This part closes the top of the robot's torso frame and carries its turning head. 60 a year, indoors.

Datum: the neck's axis, at the part's underside. Sizes in mm.
- Two posts, 30 square with an M8 thread in the end, stand below at 110 left and right, 17 forward.
- The bearing housing, 46 thick, passes down through the part. Its 70 flange lies on top, with four M4 screws on a 29.5 radius, at 35 and 105 degrees either way from straight left.
- The servo stands on top, its shaft 54.2 left, with a 20 horn that turns at the part's level. Its four M2.5 threads are 11 to each side of the shaft, 30 forward and 9 aft. Its pinion of 36 teeth drives the head's gear of 72, module 1, with the teeth 4 below the part.
- A 6 pin turns with the head, 29 right of the axis, and reaches 4 above the underside. It must be stopped at 27 degrees each way.
- Two M4 shoulder supports stand at 88 left and right, 15 forward.

Someone may tug the head with 100 N, 180 up.

Everything here bolts to one level, so I use a flat plate, laser-cut from 6 mm aluminium 5052-H32 and then drilled and tapped.

It is a bar of 254 by 56 mm across both posts, with a round of 80 mm about the neck for the housing's flange. M8 screws go down into the posts through 9 mm holes.

The tug gives 100 N × 180 mm = 18 N m, half to each side. Beside the 46.3 mm bore and two of the flange's threads only 27 mm of width is left. There 9 N m makes about 56 MPa, without counting the housing's flange. A 3 mm plate would see four times that, past its yield, and hold half the thread.

The stop costs no extra piece. A sector cut beside the bore opens 33 degrees each way, and the pin's own width takes 6 of them, so its flanks meet the pin at 27.

The servo's horn turns in a 22 mm hole. Its screws come from below, and the six M4 holes are tapped.

The model, in build123d:

```python
"""Neck plate."""

import math
from build123d import *

def sin(degrees):
    return math.sin(math.radians(degrees))


def cos(degrees):
    return math.cos(math.radians(degrees))


PLATE = 6  # thickness
CLEAR = {2.5: 2.9, 3: 3.4, 4: 4.5, 5: 5.5, 6: 6.6, 8: 9}  # ISO 273 medium
SIDES = (1, -1)
SHOULDER_SCREW = (88, -144)
NECK_Y = -129
NECK_STOP = 27
HOUSING_D = 46
HOUSING_FLANGE = (70, 5)
HOUSING_SCREW_R = 29.5
HOUSING_ANGLES = (-105, -35, 35, 105)
MODULE = 1
GEAR_TEETH = 72
PINION_TEETH = 36
CENTRE_PLAY = 0.2  # the gears stand this much wide, for the play of their screws
STOP_PIN_R = 29
STOP_PIN = (6, 16)
HORN = (20, 5)
SERVO_SCREWS = ((11, -30), (11, 9))
PROFILE = 30
PROFILE_X = 110
PROFILE_Y = -146
SERVO_X = MODULE * (GEAR_TEETH + PINION_TEETH) / 2 + CENTRE_PLAY


def grid(width, length, x=0, y=0):
    return [(x + i * width / 2, y + j * length / 2) for i in (SIDES if width else (0,)) for j in (SIDES if length else (0,))]


SHOULDER_POINTS = grid(2 * SHOULDER_SCREW[0], 0, y=SHOULDER_SCREW[1])
PROFILE_POINTS = grid(2 * PROFILE_X, 0, y=PROFILE_Y)
HOUSING_POINTS = [(HOUSING_SCREW_R * cos(angle), HOUSING_SCREW_R * sin(angle)) for angle in HOUSING_ANGLES]
SERVO_POINTS = [(side * x, y) for x, y in SERVO_SCREWS for side in SIDES]


def circles(points, diameter):
    with Locations(*points):
        Circle(diameter / 2, mode=Mode.SUBTRACT)


def stop_sector():
    """The pin in the gear meets its flanks."""
    half = NECK_STOP + math.degrees(math.asin(STOP_PIN[0] / 2 / STOP_PIN_R))
    with BuildSketch() as sector:
        with BuildLine():
            rim = CenterArc((0, 0), STOP_PIN_R + STOP_PIN[0] / 2 + 0.6, 180 - half, 2 * half)
            Polyline(rim @ 1, (0, 0), rim @ 0)
        make_face()
    return sector.sketch


with BuildPart() as part:
    with BuildSketch():
        radius = HOUSING_FLANGE[0] / 2 + 5
        with Locations((0, -10)):
            RectangleRounded(2 * PROFILE_X + PROFILE + 4, 56, 6)
        Circle(radius)
        Circle(HOUSING_D / 2 + 0.15, mode=Mode.SUBTRACT)
        circles([(SERVO_X, 0)], HORN[0] + 2)
        add(stop_sector(), mode=Mode.SUBTRACT)
        circles([(x, y - NECK_Y) for x, y in PROFILE_POINTS], CLEAR[8])
        circles(HOUSING_POINTS + [(x, y - NECK_Y) for x, y in SHOULDER_POINTS], 4)
        circles([(SERVO_X + x, y) for x, y in SERVO_POINTS], CLEAR[2.5])
    extrude(amount=PLATE)

result = part.part
```
